A drone's action camera sits with its back in a shallow cradle, and this part holds it there. Users take it off to remove the camera. 20,000 a year.

Datum: the middle of the camera's back. The camera is 43 mm high and 23 deep. The cradle behind it is 43.4 high, with an M2 thread in its top and bottom faces, 3.2 behind the datum.

On the camera's front, the lens is 24 across, centred 17 to one side at mid-height. On the other side a status window starts 9.5 from the middle and reaches 15 above mid-height; below it, a button starts 12.5 from the middle. On top, a button starts 12 from the middle. Underneath, the cradle's ledges start 12 from the middle on both sides.

A foam pad, 7 wide, 30 high and 3 thick, goes between this part and the camera's front and should be squeezed by 1 mm.

With the camera looking straight down, a 20 N pull and 3 N from its spring contacts act forward on this part.

The camera needs holding from the front without covering lens, window or buttons. A U of 1.2 mm 5052-H32 sheet, blanked and folded, goes over it from the front and takes one M2 screw above and one below.

The U is 43.4 high inside, to match the cradle. Its front lies 25 mm ahead of the camera's back, which leaves 2 mm for the 3 mm pad.

The arms are 19 wide, 2.5 clear of the button and the ledges. In front, the strap narrows to 8 mm over a height of 30, because the lens starts 5 mm from the middle; that leaves 1 mm beside it. This waist is the weakest section. Taken as a simply supported beam with 23 N spread over the pad, it sees 0.16 N m on 1.9 mm³, about 85 MPa, under half the sheet's yield.

Each arm has a 2.2 hole for its screw, rounded end corners and a 9 × 7 window.

The model, in FreeCAD:

```python
"""Camera strap. x runs to the rear and z up; the middle of the camera's back is at x = 6.5."""

import FreeCAD as App
import Part
from FreeCAD import Vector

CRADLE_X = 6.5
CRADLE_H = 43.4
CAMERA = (23, 60, 43)
STRAP_T = 1.2
STRAP_W = 8
STRAP_END_W = 19
STRAP_SCREW_X = CRADLE_X + 3.2
STRAP_GAP = 2
STRAP_FRONT, STRAP_REAR, STRAP_WAIST = CRADLE_X - CAMERA[0] - STRAP_GAP, CRADLE_X + 6.5, (12, 30, 4)
STRAP_WINDOW, STRAP_WINDOW_X = (9, 7, 3), STRAP_FRONT + 13

X, Y, Z = Vector(1, 0, 0), Vector(0, 1, 0), Vector(0, 0, 1)


def slab(size, center, axis, radius):
    """A block about its center, with round corners along the axis."""
    size = Vector(*size)
    box = Part.makeBox(size.x, size.y, size.z, Vector(*center) - size * 0.5)
    corners = [e for e in box.Edges if abs(e.tangentAt(e.FirstParameter).dot(axis)) > 0.9]
    return box.makeFillet(radius, corners)


# The band, wider than the strap
outer = slab((60 + 2 * STRAP_T, STRAP_END_W + 2, CRADLE_H + 2 * STRAP_T), (STRAP_FRONT + 30, 0, 0), Y, 2 * STRAP_T)
inner = slab((60, STRAP_END_W + 4, CRADLE_H), (STRAP_FRONT + 30, 0, 0), Y, STRAP_T)
strap = outer.cut(inner)

# The outline from above, with the screw holes and the windows
outline = slab((60, STRAP_END_W, 60), (STRAP_REAR - 30, 0, 0), Z, 3)
outline = outline.cut(Part.makeCylinder(1.1, 62, Vector(STRAP_SCREW_X, 0, -31)))
length, width, radius = STRAP_WINDOW
outline = outline.cut(slab((length, width, 62), (STRAP_WINDOW_X, 0, 0), Z, radius))
strap = strap.common(outline)

# The waist at the front
length, width, radius = STRAP_WAIST
for side in (1, -1):
    strap = strap.cut(slab((4, length, width), (STRAP_FRONT - 1, side * (STRAP_W + length) / 2, 0), X, radius))

result = strap.removeSplitter()
Part.show(result)
```
